Through a sight glass the fitter checks which way a refrigerator's crank turns, and this part holds that glass against helium at up to 24 bar. Measured from the housing's flat front face, the glass is 45 mm in diameter and 10 mm thick with a cushion washer on top (45 outside, 40 inside, 0.5 thick), and an O-ring seals it within 42.7 mm; the opening to be seen is 34 mm. The housing has four M4 threads on a 26.5 mm radius at 45 degrees, the outside is ordinary room air, and 400 are made a year.

Glass breaks when it is clamped unevenly, so the screws must not decide how hard it is held. I turn a ring from 6061-T6 with a pocket 45.5 mm wide and 10.5 mm deep, exactly glass plus cushion. The ring then lands metal to metal on the housing, and further tightening does not load the glass. For the same reason the ledge must lie true to the back face within 0.03 mm.

The pressure force is 2.4 × π/4 × 42.7² = 3.4 kN. Each M4 screw takes 860 N, or 98 MPa. The ledge is 2.5 mm thick and carries the load about 1.5 mm from its root, which bends it to some 35 MPa.

Its 40 mm opening matches the cushion and leaves the 34 mm view free. An outside diameter of 62 mm just gives the 7 mm screw heads a full seat.

The part in build123d (millimetres):

```python
"""Window ring."""

from math import cos, radians, sin
from build123d import *

UP = (Align.CENTER, Align.CENTER, Align.MIN)


def steps(z, *lands, ends=(0.5, 0.5)):
    """A turned outline [(diameter, z), ...] from z through lands (diameter, up to); ends: chamfers, negative in a bore."""
    line = []
    for d, to in lands:
        line += [(d, z), (d, to)]
        z = to
    (d0, z0), (d1, z1) = line[0], line[-1]
    if ends[0]:
        line[:1] = [(d0 - 2 * ends[0], z0), (d0, z0 + abs(ends[0]))]
    if ends[1]:
        line[-1:] = [(d1, z1 - abs(ends[1])), (d1 - 2 * ends[1], z1)]
    return line


def around(r, count, start=0, at=(0, 0)):
    angles = [radians(start + 360 * k / count) for k in range(count)]
    return [(at[0] + r * cos(a), at[1] + r * sin(a)) for a in angles]


CLEAR = {3: 3.4, 4: 4.5, 5: 5.5}
GLASS_D = 45
GLASS_T = 10
CUSHION_T = 0.5
RING_BORE = 40
RING_T = 13
RING_SCREW_R = 26.5
RING_SCREWS = around(RING_SCREW_R, 4, 45)
WINDOW_RING = steps(0, (62, RING_T), ends=(0.3, 0.8)), steps(0, (GLASS_D + 0.5, GLASS_T + CUSHION_T), (RING_BORE, RING_T), ends=(0, -0.8))


def turned(outside, inside=()):
    inside = inside or [(0, outside[0][1]), (0, outside[-1][1])]
    with BuildPart() as part:
        with BuildSketch(Plane.XZ):
            Polygon(*[(d / 2, z) for d, z in outside + inside[::-1]], align=None)
        revolve(axis=Axis.Z)
    return part.part


def drill(spots, d, start, end, plane=Plane.XY):
    """Holes at the spots of a plane, between two heights over it."""
    with Locations(*[plane.location * Pos(u, v, min(start, end)) for u, v in spots]):
        Cylinder(d / 2, abs(end - start), align=UP, mode=Mode.SUBTRACT)


with BuildPart() as part:
    add(turned(*WINDOW_RING))
    drill(RING_SCREWS, CLEAR[4], 0, RING_T)

result = part.part
```
